- Holds a soft chenille lure on the back of a cat toy and keeps it up in the air. The owner changes it by hand.
- Datum: centre of the slot's mouth in the toy's back; y points out.
- Slot: 8.6 wide, 3.4 high, with a keyway 2 wide whose top is 2.7 above centre. Its last 0.6 flares to 9.4 by 4.2 at the mouth, where the keyway is 2.8 wide and its top 3.1 above centre. The back wall's inner face is about 1.7 behind the mouth.
- A second wall with the same slot stands from 5.7 to 6.9 behind the mouth.
- From 9.6 behind the mouth inward, the flange of the toy's push-down dome comes down to 2.8 above centre.
- Lure: a knitted sleeve 80 mm long. Its tip should float about 70 mm back, 18 up and 23 to one side.
- A cat's pull of 20 N must not free it; two fingers must.
- One way up only. Many changes over its life.
- Yearly need: 100,000.

A pull must never release this part, so the catch is square and only a pinch opens it. Two arms, 1.2 mm thick, run from the nose back to finger pads outside the slot. Each has a 0.8 mm barb behind the back wall. At 20 N the barbs bear 20 / (2 × 0.7 × 3.2) = 4.5 MPa. The wall pushes on the outer side of each arm, which bends it further into the catch.

To free it, each arm moves in 0.7 mm, and 1.4 mm is open beside the middle spine. The bend strains the arm's root by about 2 %. PA6 stands that many times over, which ABS would not.

The nose is bevelled to find the slot, and a 1 mm key on top keeps the lure upright. A 6.4 mm high flange stops the plug at the mouth.

The lure's rod is moulded on. It tapers from 2 to 1.3 mm so that it sways, and ends in a 2.2 mm knob. The sleeve is glued along the rod and closes behind the knob, which together keep it on. The mould's parting rises with the rod.

CAD program (CadQuery, mm):

```python
"""Tail plug. A side-release latch with the tail's rod: square barbs catch behind the back wall until both pads are pinched. Its key fits one way up only.

The origin is the rod's root, on the flange's outer face, 1.2 outside the slot's mouth; y points out and z up.
BACK_Y, TAIL_Y, TAIL_Z and TAIL_ROWS are places in the toy's own frame."""

import math
import cadquery as cq


def tan(degrees):
    return math.tan(math.radians(degrees))


PLAY = 0.1
WALL = 1.5
BACK_Y = 38.5
BACK_LEAN = 1.5
TAIL_Y, TAIL_Z = 39.6, 8  # its root
TAIL_ROWS = [  # x, y, z, diameter of the pile
    (0, TAIL_Y, TAIL_Z, 7),
    (0.3, 44.3, 9, 12),
    (1.3, 48.5, 11.8, 15.5),
    (3, 52.6, 16.5, 15),
    (5, 57.5, 21.2, 14.8),
    (7.5, 64.5, 24.1, 14.5),
    (9.5, 72.5, 25.9, 11.6),
    (12, 79.6, 27.6, 9.8),
    (14.5, 88, 27.3, 6.8),
    (17.5, 96.7, 26.4, 5.6),
    (20.5, 103.5, 26.1, 5.8),
    (22.7, 109.3, 25.7, 6.2),
]
TAIL_RIDGES = 30
TAIL_TIP = 4
ROD_D, ROD_END_D, ROD_KNOB_D = 2, 1.3, 2.2  # the springy rod that holds the tail up
PLUG_L, PLUG_H, PLUG_HALF, PLUG_ROOT, PLUG_LEAD, PLUG_SPINE_W = 10.4, 3.2, 4.2, 1.6, 0.8, 3.2
PLUG_KEY_W, PLUG_KEY_H, PLUG_FLANGE_H, PLUG_FLANGE_T = 1.8, 1, 6.4, 1.2
LATCH_T, LATCH_BARB, LATCH_RAMP, LATCH_PAD = 1.2, 0.8, 2, (5.4, 4.2)  # LATCH_PAD: the outer corner of a finger pad


def resample(points, count):
    """Points at even steps along a polyline."""
    run = [0]
    for a, b in zip(points, points[1:]):
        run.append(run[-1] + (b - a).Length)
    inner = []
    for k in range(1, count):
        s = run[-1] * k / count
        i = max(j for j, r in enumerate(run) if r <= s)
        inner.append(points[i] + (points[i + 1] - points[i]) * ((s - run[i]) / (run[i + 1] - run[i])))
    return [points[0], *inner, points[-1]]


def tail_spine():
    """Four points a ridge along the middle of the tail, from its root."""
    points = [cq.Vector(*r[:3]) - cq.Vector(*TAIL_ROWS[0][:3]) for r in TAIL_ROWS]
    path = cq.Edge.makeSpline(points, tangents=[cq.Vector(0, 1, 0), (points[-1] - points[-2]).normalized()], scale=False)
    return resample([path.positionAt(k / 60) for k in range(61)], 4 * TAIL_RIDGES)


def tail_ring(spine, k, r):
    """A circle round the tail's middle at its k-th point, square to the tail's run."""
    way = spine[k + 1] - spine[k - 1] if k else cq.Vector(0, 1, 0)
    plane = cq.Plane(origin=spine[k], xDir=way.cross(cq.Vector(0, 0, 1)), normal=way)
    return cq.Wire.makeCircle(r, cq.Vector(0, 0, 0), cq.Vector(0, 0, 1)).moved(plane.location)


def tail_rod():
    """It tapers toward a knob, behind which the glued sleeve closes."""
    spine = tail_spine()
    last = 4 * TAIL_RIDGES - TAIL_TIP
    rings = [tail_ring(spine, k, (ROD_D + (ROD_END_D - ROD_D) * k / last) / 2) for k in range(0, last + 1, 4)]
    knob = cq.Workplane("XY", origin=spine[last].toTuple()).sphere(ROD_KNOB_D / 2)
    return cq.Workplane(obj=cq.Solid.makeLoft(rings)).union(knob)


def latch_outline():
    """One arm of the plug in plan, from its root at the nose, past the barb, to the finger pad."""
    catch = BACK_Y - WALL - (TAIL_Z + PLUG_H / 2) * tan(BACK_LEAN) - PLAY - TAIL_Y
    root_x, (pad_x, pad_y) = PLUG_HALF - 0.3, (LATCH_PAD[0], seat + LATCH_PAD[1])
    return [(root_x - PLUG_LEAD, nose), (root_x, nose + PLUG_LEAD), (PLUG_HALF - PLAY, catch - LATCH_RAMP), (PLUG_HALF + LATCH_BARB, catch - 0.3),
            (PLUG_HALF + LATCH_BARB, catch), (PLUG_HALF, catch), (PLUG_HALF, seat), (pad_x, seat + 2), (pad_x, pad_y), (pad_x - LATCH_T - 0.3, pad_y),
            (PLUG_HALF - LATCH_T, seat), (PLUG_HALF - LATCH_T, catch), (root_x - LATCH_T, nose + PLUG_ROOT)]


nose, seat = -PLUG_L - PLUG_FLANGE_T, -PLUG_FLANGE_T
top, low = PLUG_H / 2 + PLUG_KEY_H, -PLUG_H / 2

arm = latch_outline()
spine_bar = cq.Workplane("XY", origin=(0, nose + PLUG_LEAD, low)).box(
    PLUG_SPINE_W, seat - nose - PLUG_LEAD, PLUG_H, centered=(True, False, False)
)
plug = (
    cq.Workplane("XY", origin=(0, 0, low))
    .polyline(arm + [(-x, y) for x, y in reversed(arm)])
    .close()
    .extrude(PLUG_H)
    .union(spine_bar)
    .edges("|Z")
    .filter(lambda e: min(abs(e.Center().y - nose - PLUG_ROOT), abs(e.Center().y - seat - LATCH_PAD[1])) < 0.01)
    .fillet(0.5)
)

key = cq.Workplane("XY", origin=(0, nose, 0)).box(PLUG_KEY_W, PLUG_L, top, centered=(True, False, False))

lead_in = (  # the nose's lead-in
    cq.Workplane("YZ", origin=(-PLUG_HALF, 0, 0))
    .polyline([(nose, PLUG_H / 2 - 0.6), (nose + 2.2, top), (nose, top)])
    .close()
    .polyline([(nose, low), (nose + PLUG_LEAD, low), (nose, low + 0.6)])
    .close()
    .extrude(2 * PLUG_HALF)
)

flange = (
    cq.Workplane("XZ")
    .rect(PLUG_SPINE_W, PLUG_FLANGE_H)
    .extrude(PLUG_FLANGE_T)
    .edges("|Y")
    .fillet(0.8)
)

result = plug.union(key).cut(lead_in).union(flange).union(tail_rod())
```
